- Ties together the upper ends of a sprung drive wheel's two guide rods and takes the thrust of their springs. Datum: midway between the rods, on their end faces; x points outward, z up.
- Rods: 12 mm, at (0, ±42), threaded M6 in their ends, feet fixed to the chassis floor. The wheel carrier sets their pitch, so each top must be free to shift 0.2 mm.
- Springs, 23 mm outside, push up round each rod with 73 N, and 91 N at full travel. A knock adds 320 N through a 17 mm sleeve, and 80 N sideways along x.
- Two uprights offer flat tops at z = 0, from x = 26 to 82 and y = ±86 to ±106, with M5 threads at (37, ±97) and (71, ±97). The inner pair takes screws that come through the deck.
- The deck lies on top. It has 13 mm holes over the rods, and its edge ends 2.6 mm short of the screw heads on the outer M5 pair, so heads may stand proud at all four places. One of its screw heads, 10.5 mm wide and 3.3 mm deep, hangs down at (-12, 80) on the machine's right side and at (-12, -80) on its left.
- The wheel unit is handled whole, springs compressed.
- 2,000 a year.

The rods are fixed at their feet, so the springs' push returns down them as tension. What is left for this part is the ring between spring and screw head, and 80 N in its own plane. A flat plate is stiff that way, so 3 mm S235 is enough, laser cut and powder coated, with no folds to keep the deck from lying flat.

It measures 106 by 212 mm. Its ends stop at y = ±106, where the uprights' flats begin, and its outer edge is flush with them at x = 82. Inboard it runs to x = -24, which covers the springs and leaves 5.5 mm beside the holes nearest that edge.

The rod holes are 6.6 mm, so an M6 screw can shift 0.3 mm each way before it is tightened. Four 5.5 mm holes meet the uprights' threads. Two 13 mm holes let the deck's screw head through on either side of the machine. With the rods' head screws in, the plate keeps the springs shut when the unit is out.

The part in CadQuery (millimetres):

```python
"""Bridge. Spans a wheel from upright to upright, and takes the rods and the springs."""

import cadquery as cq

CLEAR = {3: 3.4, 4: 4.5, 5: 5.5, 6: 6.6}  # ISO 273 clearance holes
UPRIGHT_Y = 116
CARRIER_X = 150
ROD_Y = 42
UPRIGHT_X = 204
UPRIGHT_W = 56
UPRIGHT_T = 5
UPRIGHT_HOLE = (17, 19)
BRIDGE_W = 106
BRIDGE_T = 3
HEX_POSTS = ((0, -100), (138, 80), (-138, 80))


def both(*points):
    """Each point and its mirror image across x = 0."""
    return [(side * x, *rest) for x, *rest in points for side in (1, -1)]


def four(x, y):
    return both((x, y), (x, -y))


DECK_SCREWS, BRIDGE_SCREWS = [four(UPRIGHT_X + side * UPRIGHT_HOLE[0], UPRIGHT_Y - UPRIGHT_HOLE[1]) for side in (-1, 1)]
FOOT_SCREWS = DECK_SCREWS + BRIDGE_SCREWS

out = UPRIGHT_X + UPRIGHT_W / 2 - CARRIER_X
result = (
    cq.Workplane("XY")
    .center(out - BRIDGE_W / 2, 0)
    .rect(BRIDGE_W, 2 * (UPRIGHT_Y - 2 * UPRIGHT_T))
    .extrude(BRIDGE_T)
    .edges("|Z")
    .fillet(6)
    .faces(">Z")
    .workplane(origin=(0, 0, BRIDGE_T))
    .pushPoints([(0, ROD_Y), (0, -ROD_Y)])
    .hole(CLEAR[6])
    .pushPoints([(x - CARRIER_X, y) for x, y in FOOT_SCREWS if x > 0])
    .hole(CLEAR[5])
    .pushPoints([(HEX_POSTS[1][0] - CARRIER_X, side * HEX_POSTS[1][1]) for side in (1, -1)])
    .hole(13)
)
```
